An uncrewed survey boat has a screwed hatch on its after deck, over the motor and steering. This part keeps rain and splashes out between the flat deck and the flat cover.

- Datum: the middle of the hatch.
- Cover: 350 x 244 mm, corners of 20 mm radius.
- Deck opening: 294 x 188 mm, corners of 20 mm radius.
- Ten M5 screws at x = ±161 and ±53.7, y = ±108, and at x = ±161, y = 0.
- Round each screw a steel spacer, 10 mm across and 2 mm thick, sets the gap between cover and deck.
- The screws pass through the deck into threads under it. Each has a nylon sealing washer under its head.
- The spacers must stay in place while the cover is off.
- The deck is formed plastic and not perfectly flat.
- 30 a year.

The spacers fix the closed gap at 2 mm, so the only real choice is how thick and soft the seal is. I take closed-cell EPDM sponge, 3 mm thick. Closing it to 2 mm squeezes it by a third, which follows an uneven formed deck without bowing the cover between screws. Closed cells don't soak up water.

The ring fills the whole 28 mm land between cover edge and opening. The screw holes lie on its middle line, with at least 9.5 mm of sponge between each hole and the opening, and at least 7 mm, at the corners, between each hole and the cover's edge. This outer sponge has to keep water from the edge off the screws: the spacers don't seal, and the deck's screw holes lead inside. Water that creeps down a screw runs inside the spacer and on through the deck, and never meets the sponge; the nylon washer under the head has to keep it out. The holes are 9 mm, so the sponge stretches by 1 mm over each spacer and holds it. In holes of 10 mm, the same as the spacers, the sponge wouldn't grip them, and they could drop out if it lifts with the cover.

It is a flat outline, cut by laser from sheet. At 30 a year that needs no cutting die.

CAD program (CadQuery, mm):

```python
"""Hatch gasket. The middle of the hatch lies at x = 307, y = 0; z = 0 is the top of the deck."""

import cadquery as cq

GASKET = 3
SPACER_D = {3.5: 6.5, 4: 8, 5: 10}                          # stops in the gaskets, by screw
SPACER_GRIP = 1                                             # the holes are this much smaller, so that the sponge holds the spacers
HATCH_X = 307
HATCH_L = 350
HATCH_W = 244
HATCH_R = 20
HATCH_LAND = 28
HATCH_SCREWS = [(HATCH_X + i * (HATCH_L - HATCH_LAND) / 6, j * (HATCH_W - HATCH_LAND) / 2) for i in (-3, -1, 1, 3) for j in (-1, 0, 1) if j or abs(i) == 3]


hatch_opening = (
    cq.Workplane("XY")
    .center(HATCH_X, 0)
    .rect(HATCH_L - 2 * HATCH_LAND, HATCH_W - 2 * HATCH_LAND)
    .extrude(GASKET)
    .edges("|Z")
    .fillet(HATCH_R)
)

screw_holes = (
    cq.Workplane("XY")
    .pushPoints(HATCH_SCREWS)
    .circle((SPACER_D[5] - SPACER_GRIP) / 2)
    .extrude(GASKET)
)

gasket = (
    cq.Workplane("XY")
    .center(HATCH_X, 0)
    .rect(HATCH_L, HATCH_W)
    .extrude(GASKET)
    .edges("|Z")
    .fillet(HATCH_R)
    .cut(hatch_opening)
    .cut(screw_holes)
)

result = gasket
```
